Four of these hang a 13 g camera unit under a plate in a drone's nose.

- Datum: the upper face of the camera unit's ear. The ear is 1.2 mm thick with a 5.4 mm hole. The plate is also 1.2 mm thick with a 5.4 mm hole in line; its underside is 4.5 mm above the datum.
- Rotors shake the plate at 150 to 233 Hz. The unit should swing below 75 Hz in every direction.
- It must not drop out in flight or on a rough landing, and is fitted by hand without glue.
- Outdoors, 0 to 40 °C, with little change in softness.
- 400,000 a year.

Thirteen grams on four mounts at 75 Hz allows (2π x 75)² x 0.013 / 4 = 0.72 N/mm each. A solid rubber post of this size would be far stiffer, so the damper is a hollow ball with a 0.5 mm wall. In silicone of 30 Shore A it is estimated at 0.46 N/mm along its axis and 0.26 across. That gives 60 and 45 Hz, to be confirmed by test. Silicone keeps its softness over the temperature range.

Each end has a groove 1.2 mm wide that takes the edge of a hole. Lips stand 0.6 mm over the hole on both sides; the hollow neck folds as it is pulled through. Each outer lip tapers over 0.7 mm, which leads it into its hole.

The ball is 7.6 mm across. The mould parts along the axis round a loose core, and the rubber is stripped off it through the open end.

CAD program (CadQuery, mm):

```python
"""Damper. A thin hollow ball between two grooves. It stands on the upper face of the camera unit's ear, at z = 0."""

import cadquery as cq

FRAME_WALL = 1.2  # thickness of the ear and of the plate
DAMPER_HIGH = 4.5
DAMPER = dict(wall=0.5, neck=2.7, lip=3.3, ball=3.8)  # thickness of the wall, then radii


def damper_core(top=DAMPER_HIGH + 2.4):
    """The room in a damper; the rubber is stripped off it."""
    wall, neck, _, ball = DAMPER.values()
    middle = DAMPER_HIGH / 2
    radius = ball - neck - wall
    return (
        cq.Workplane("XZ")
        .moveTo(0, -2.4)
        .lineTo(neck - wall, -2.4)
        .lineTo(neck - wall, middle - radius)
        .lineTo(neck, middle - radius)
        .threePointArc((neck + radius, middle), (neck, middle + radius))
        .lineTo(neck - wall, middle + radius)
        .lineTo(neck - wall, top)
        .lineTo(0, top)
        .close()
        .revolve(360, (0, 0), (0, 1))
    )


wall, neck, lip, ball = DAMPER.values()
half = [(neck, wall), (lip, wall), (lip, 0), (neck, 0), (neck, -FRAME_WALL), (lip, -FRAME_WALL), (lip, -FRAME_WALL - wall), (neck, -2.4), (0, -2.4)]
middle = DAMPER_HIGH / 2
damper = (
    cq.Workplane("XZ")
    .moveTo(neck, middle - (ball - neck))
    .threePointArc((ball, middle), (neck, middle + (ball - neck)))
    .polyline([*[(r, DAMPER_HIGH - z) for r, z in half], *half[::-1]], includeCurrent=True)
    .close()
    .revolve(360, (0, 0), (0, 1))
    .cut(damper_core())
)

result = damper
```
